This cover closes the front and top of a pipette module's housing, whose rear shell is 50 mm wide and 257 mm high and runs from 18 mm behind the nozzle's axis to a plane 11.5 mm ahead of it, where a rebate 2.2 mm deep leaves the outer 1.3 mm of its side walls standing. Measured from the shell's lower edge and that axis, it meets M2.5 inserts in the shell's top at x ±7, 7 mm ahead; a 2.2 mm tapping screw from behind at x 10, height 82, whose post ends 9.5 mm ahead; a bottom flange whose front wall has its inner face 15.5 mm ahead, below the edge; and a 42 x 30 x 1 mm label centred at height 19. The mechanism reaches 15 mm ahead of the axis, warm air leaves the shell's top by a 34 x 2 mm slot 14.5 mm behind it, and the outside is wiped with ethanol; 3,000 are needed a year.

Front and top are one PC-ABS moulding, so no seam runs between them. The wall is 2.5 mm with its inner face 15.5 mm ahead of the axis, which clears the mechanism by 0.5 mm.

Three things hold it. A tongue 14 mm wide reaches 3 mm below the edge and hooks behind the flange's wall. Two countersunk screws go down through the 3 mm top. A boss 6 mm long takes the screw from behind and draws the long seam shut near a third of its height. Lips 1.1 mm thick and 2 mm deep lap into the shell along both sides.

At the back of the top a ridge rises 3 mm. It is hollow and open to the rear, so the warm air gets out while liquid from a wipe cannot fall straight into the slot. The label lies in a recess 0.5 mm deep with 0.4 mm of space all round.

CAD program (FreeCAD, mm):

```python
"""Front cover."""

import math

import FreeCAD as App
import Part
from FreeCAD import Vector

WIDTH, DEPTH, HEIGHT = 50, 36, 257
WALL = 2.5
DRAFT = 0.5  # the housing's sides lean away from the seam
FRONT, BACK, SEAM = -DEPTH / 2, DEPTH / 2, -11.5
CORNER, CAP = 2.5, 3
RIDGE_H, RIDGE_D, RIDGE_SLOPE = 3, 8.5, 2
LABEL_W = 42
LABEL_H = 30
LABEL_R = 1
LABEL_SUNK = 0.5
LABEL_GAP = 0.4
Z_LABEL = 19
CAP_SCREWS = [(-7, -7), (7, -7)]
LAP, LIP, RIB = 2, 1.1, 1.5  # the lips' depth and thickness, the tongue's thickness
TONGUE_W, TONGUE_H = 14, 3  # hooks the cover into the flange
COVER_POST = (10, 82)
COVER_BOSS_D = 4.7
COVER_BOSS_L = 6
CAP_INSERT = 3
CLEAR_M25 = 2.7
PILOT = 1.7
SINK_D = 5.6
POST_END = FRONT + WALL + COVER_BOSS_L


def drafted(width, low, high, start, end, draft):
    """A block from z = low to high whose four sides close in from y = start to y = end."""
    lean = abs(end - start) * math.tan(math.radians(draft))
    a, b = (0, lean) if start < end else (lean, 0)
    x = width / 2
    return Part.makeWedge(
        -x + a, min(start, end), low + a, low + b, -x + b,
        x - a, max(start, end), high - a, high - b, x - b,
    )


def round_uprights(block, y, radius):
    """Fillet the two upright edges of the block's face at y."""
    edges = [
        e for e in block.Edges
        if abs(e.CenterOfMass.y - y) < 0.001 and abs(e.CenterOfMass.x) > 1
    ]
    return block.makeFillet(radius, edges)


def side_prism(points, width):
    """Extrude a profile of (y, z) points across the product, centred on x = 0."""
    corners = [Vector(-width / 2, y, z) for y, z in points]
    return Part.Face(Part.makePolygon(corners + corners[:1])).extrude(Vector(width, 0, 0))


def cover_room():
    room = drafted(WIDTH - 2 * WALL, -WALL, HEIGHT, SEAM, FRONT + WALL, DRAFT)
    return round_uprights(room, FRONT + WALL, 0.5)


def cover_hood():
    """The hollow under the ridge, open to the back."""
    end = BACK - (RIDGE_D - WALL - 0.5)
    return drafted(WIDTH - 2 * CORNER - 2, HEIGHT - 1, HEIGHT + CAP + RIDGE_H - 2, BACK, end, 3)


top = HEIGHT + CAP
foot = BACK - RIDGE_D

# Cap: a plate with the ridge standing at the back
blank = drafted(WIDTH, HEIGHT, top + RIDGE_H, SEAM, BACK, DRAFT)
blank = round_uprights(blank, BACK, CORNER)
plate = blank.cut(Part.makeBox(2 * WIDTH, 2 * DEPTH, 2 * RIDGE_H, Vector(-WIDTH, -DEPTH, top)))
ridge = blank.common(side_prism(
    [(foot, top), (BACK + 1, top), (BACK + 1, top + RIDGE_H), (foot + RIDGE_SLOPE, top + RIDGE_H)],
    2 * WIDTH,
))
slope_ends = [
    e for e in ridge.Edges
    if abs(e.CenterOfMass.x) > WIDTH / 4 and e.CenterOfMass.y < foot + RIDGE_SLOPE
]
ridge = ridge.makeFillet(CORNER, slope_ends)
cap = plate.fuse(ridge).removeSplitter().cut(cover_hood())

# Cover shell
cover = drafted(WIDTH, 0, top, SEAM, FRONT, DRAFT)
cover = round_uprights(cover, FRONT, CORNER)
cover = cover.cut(cover_room())

# Lips of the lap joint
lip_h = HEIGHT - 2 * CAP_INSERT - 2
lips = [
    Part.makeBox(LIP, LAP, lip_h, Vector(x, SEAM, (HEIGHT - lip_h) / 2))
    for x in (-WIDTH / 2 + WALL - LIP, WIDTH / 2 - WALL)
]

# Tongue, with its lower front edge chamfered
inside = FRONT + WALL
tongue = side_prism(
    [
        (inside, TONGUE_H),
        (inside, -TONGUE_H + 0.5),
        (inside + 0.5, -TONGUE_H),
        (inside + RIB, -TONGUE_H),
        (inside + RIB, TONGUE_H),
    ],
    TONGUE_W,
)

# Screw post
post_x, post_z = COVER_POST
post_base = Vector(post_x, inside, post_z)
boss = Part.makeCone(
    COVER_BOSS_D / 2 + COVER_BOSS_L * math.tan(math.radians(DRAFT)),
    COVER_BOSS_D / 2,
    COVER_BOSS_L,
    post_base,
    Vector(0, 1, 0),
)

cover = cover.multiFuse([cap, tongue, boss] + lips).removeSplitter()
cover = cover.cut(Part.makeCylinder(PILOT / 2, POST_END - inside, post_base, Vector(0, 1, 0)))

# Label recess
label_w = LABEL_W + 2 * LABEL_GAP
label_h = LABEL_H + 2 * LABEL_GAP
label = Part.makeBox(label_w, LABEL_SUNK, label_h, Vector(-label_w / 2, FRONT, Z_LABEL - label_h / 2))
label = label.makeFillet(
    LABEL_R + LABEL_GAP, [e for e in label.Edges if abs(e.Length - LABEL_SUNK) < 0.001]
)
cover = cover.cut(label)

# Countersunk screw holes
for x, y in CAP_SCREWS:
    at = Vector(x, y, top)
    down = Vector(0, 0, -1)
    cover = cover.cut(Part.makeCylinder(CLEAR_M25 / 2, CAP, at, down))
    cover = cover.cut(Part.makeCone(SINK_D / 2, 0, SINK_D / 2, at, down))

result = cover
Part.show(result)
```
